The last link of a folding quadcopter arm holds the motor. Please design its upper shell; a separate leg cover closes it from below.

Datum: the elbow axis at the link's lower rim; x to the rotor, z up.

- Fork of the inner link: free between z -0.2 and 9.2. Its post is 4.0 mm thick, with 0.5° of draft toward the bottom, under a 5.6 mm shoulder at z 9.02.
- The link folds 145° toward +y. Straight, it stops on a square shoulder 5.4 mm behind the axis, at y -7.5 to -5.4.
- Motor: axis at x 48.5, mounting face at z 5.8, bell 18.5 across, 11 high. Three M1.6 x 3 screws from below on a 10 mm circle, one pointing outward; the base is 1.8 thick.
- Leg cover: 1.7 x 5 mm tapping screws at (10.5, 0) and (51.9, ±7.0), whose bosses it meets at z 2.5 and 1.2; a 21.6 mm lip enters the pod by 2.8. At the elbow it rests against the end of the post's bush at z 2.1, and beside the first screw its wire jaw reaches up to z 5.0.
- Three motor wires and a lamp pair leave upward beside the post.

Thrust reaches 1.4 N and torque 17 mN m. Yearly need: 200,000.

Motor above and cover below suggest one ABS moulding drawn along z, without slides. The arm is 15 mm wide and 9 mm high, with a 1.1 mm roof and 1.0 mm sides.

At the elbow, thrust gives 1.4 x 48.5 = 68 N mm. A bush 6.9 mm long turns that into a pair of forces of about 10 N. Its 4.1 mm bore has the post's own 0.5° of draft, so the play is even from top to bottom.

The end is rounded about the axis at 7.5 mm radius to turn inside the fork, and cut square 5.4 mm behind it for the stop.

The pod is 23.8 mm across. Its bore leaves about 0.7 mm round the spinning bell. The floor is 1.3 mm thick, so a 3 mm screw has 1.7 mm in the motor's 1.8 mm base and doesn't reach the coils.

The wires leave through a 5.6 x 2.9 mm slot, 4.7 mm from the axis, which keeps their movement small. A rib beside the cover's first screw forms the upper jaw of a wire clamp.

CAD program (CadQuery, mm):

```python
"""Outer link A. x and y are the brief's; its z 0, the lower rim, is at z 29.7 here."""

import math
import cadquery as cq

WALL = 1.1
THIN = 1.0  # the link's sides and the cover's floor
DRAFT = 0.6
SKIN_DRAFT = 1
GAP = 0.1  # seams between mouldings
RUN = 0.2  # running play on a diameter
SCREW = 1.7  # tapping screws
PILOT = 1.35
BOSS = 3.8
OUTER_L = 48.5
PIVOT_D = 4
PIVOT_PLAY = 0.1
ARM_W, ARM_Z0, ARM_Z1, ARM_BEVEL = 15, 29.7, 38.7, 0.7
STOP_L = 5.4
POD_D, POD_BORE, POD_Z1, POD_BEVEL, POD_FLOOR_Z = 23.8, 20, 42.4, 1.4, 35.5
DASHES, DASH_ROW, DASH = (20, 25.5, 31), 4.3, (3, 1)
COVER_SCREW = (10.5, 0)
COVER_SEAT_Z = 31.2
SOLE_SCREW_R = 7.8
SOLE_SCREW_ANGLE = 64
SOLE_SEAT_Z = 29.9
BUSH_Z = 31.8
MOTOR_PCD, MOTOR_SCREW, MOUNT_T = 10, 1.6, 1.3


def polar(r, angle, about=(0, 0)):
    return about[0] + r * math.cos(math.radians(angle)), about[1] + r * math.sin(math.radians(angle))


def slope(angle):
    return math.tan(math.radians(angle))


def arm(inset, z0, z1, taper):
    """The arm's outline moved inward, extruded from z0 to z1 and narrowing by the taper."""
    r, end = ARM_W / 2 - inset, OUTER_L - inset
    plan = cq.Workplane("XY", origin=(0, 0, z0))
    # Round about the pivot, then straight down a 3:4 slope
    link = (
        plan.moveTo(-0.5 * r, -r)
        .lineTo(end, -r)
        .lineTo(end, r)
        .lineTo(0, r)
        .threePointArc((-r, 0), (-0.8 * r, -0.6 * r))
        .close()
        .extrude(z1 - z0, taper=taper)
    )
    # The square stop beside the pivot
    stop = (
        cq.Workplane("XY", origin=(0, 0, z0))
        .center(0, -r / 2)
        .rect(2 * (STOP_L - inset), r)
        .extrude(z1 - z0, taper=taper)
    )
    return link.union(stop)


def posts(spots, d, z0, z1, taper=0):
    """Round bosses of diameter d at z0, narrowing toward z1."""
    height = abs(z1 - z0)
    foot, way = cq.Vector(0, 0, z0), cq.Vector(0, 0, math.copysign(1, z1 - z0))
    if taper:
        post = cq.Solid.makeCone(d / 2, d / 2 - height * slope(taper), height, foot, way)
    else:
        post = cq.Solid.makeCylinder(d / 2, height, foot, way)
    return cq.Workplane("XY").pushPoints(spots).eachpoint(lambda loc: post.moved(loc))


def slots(spots, w, h, r, z0, z1):
    """Upright blocks with rounded corners."""
    return (
        cq.Workplane("XY", origin=(0, 0, z0))
        .pushPoints(spots)
        .rect(w, h)
        .extrude(z1 - z0)
        .edges("|Z")
        .fillet(r)
    )


def drill_pilots(body, spots, z0, z1):
    """Pilot holes for tapping screws that enter at z0, with a lead-in."""
    return body.cut(posts(spots, PILOT, z0, z1)).cut(posts(spots, SCREW + GAP, z0, z0 + 0.3, 45))


POD = (OUTER_L, 0)
MOTOR_HOLES = [polar(MOTOR_PCD / 2, angle, POD) for angle in (0, 120, 240)]
SOLE_SCREWS = [polar(SOLE_SCREW_R, side * SOLE_SCREW_ANGLE, POD) for side in (1, -1)]
ARM_WIRE = (0, 4.7)  # where the wires leave the outer link
CLAMP_X, CLAMP_Z, CLAMP_GAP = COVER_SCREW[0], 35.2, 1.0  # two jaws that the cover's screw draws onto the wires


def make_outer_link_a():
    roof, floor, bore = ARM_Z1 - WALL, POD_FLOOR_Z - MOUNT_T, PIVOT_D + PIVOT_PLAY
    r, lean = POD_D / 2, (POD_Z1 - POD_BEVEL - ARM_Z0) * slope(SKIN_DRAFT)

    bevel_z = ARM_Z1 - ARM_BEVEL
    body = arm(0, ARM_Z0, bevel_z, DRAFT).union(arm((bevel_z - ARM_Z0) * slope(DRAFT), bevel_z, ARM_Z1, 44))
    pod = (
        cq.Workplane("XZ", origin=(OUTER_L, 0, 0))
        .polyline([
            (0, ARM_Z0),
            (r, ARM_Z0),
            (r - lean, POD_Z1 - POD_BEVEL),
            (POD_BORE / 2 + 0.5, POD_Z1),
            (0, POD_Z1),
        ])
        .close()
        .revolve(360, (0, 0, 0), (0, 1, 0))
    )
    body = body.union(pod).cut(posts([POD], POD_BORE - RUN, POD_FLOOR_Z, POD_Z1, -SKIN_DRAFT))

    # Hollow from below
    hollow = (
        arm(THIN, ARM_Z0, roof, DRAFT)
        .cut(posts([POD], POD_BORE + 2 * THIN, floor, ARM_Z1, -SKIN_DRAFT))
        .union(posts([POD], POD_D - 2 * THIN, ARM_Z0, floor, DRAFT))
    )
    body = body.cut(hollow)

    body = body.union(posts([COVER_SCREW], BOSS, COVER_SEAT_Z + THIN, roof, -SKIN_DRAFT))
    body = body.union(posts(SOLE_SCREWS, BOSS, SOLE_SEAT_Z + THIN, floor, -SKIN_DRAFT))

    # The upper jaw hangs from the roof and narrows downward
    jaw_y0, jaw_y1 = 1.5, ARM_W / 2 - THIN / 2
    jaw_h = roof - (CLAMP_Z + CLAMP_GAP / 2)
    spread = 2 * jaw_h * slope(SKIN_DRAFT)
    jaw = (
        cq.Workplane("YX", origin=(CLAMP_X, (jaw_y0 + jaw_y1) / 2, roof))
        .rect(jaw_y1 - jaw_y0 + spread, THIN + spread)
        .extrude(jaw_h, taper=SKIN_DRAFT)
    )
    body = body.union(jaw)

    body = body.union(posts([(0, 0)], bore + 2 * THIN - GAP, BUSH_Z, roof, -DRAFT))
    body = body.cut(posts([(0, 0)], bore, ARM_Z1, BUSH_Z, 0.5))
    body = body.cut(posts([(0, 0)], bore + 0.5, ARM_Z1, ARM_Z1 - 0.3, 45))
    body = drill_pilots(body, [COVER_SCREW], COVER_SEAT_Z + THIN, roof)
    body = drill_pilots(body, SOLE_SCREWS, SOLE_SEAT_Z + THIN, POD_FLOOR_Z)

    # Motor screws, shaft end and wire ways
    body = body.cut(posts(MOTOR_HOLES, MOTOR_SCREW + RUN, floor, POD_FLOOR_Z))
    body = body.cut(posts([POD], 4.5, floor, POD_FLOOR_Z))
    body = body.cut(slots([(OUTER_L - 7.3, 0)], 4.2, 4.4, 1, floor, POD_FLOOR_Z))
    body = body.cut(slots([ARM_WIRE], 5.6, 2.9, 1.4, roof, ARM_Z1))

    # Two rows of three dashes
    dashes = [(x, side * DASH_ROW) for x in DASHES for side in (1, -1)]
    return body.cut(slots(dashes, *DASH, 0.4, ARM_Z1 - 0.3, ARM_Z1))


result = make_outer_link_a()
```
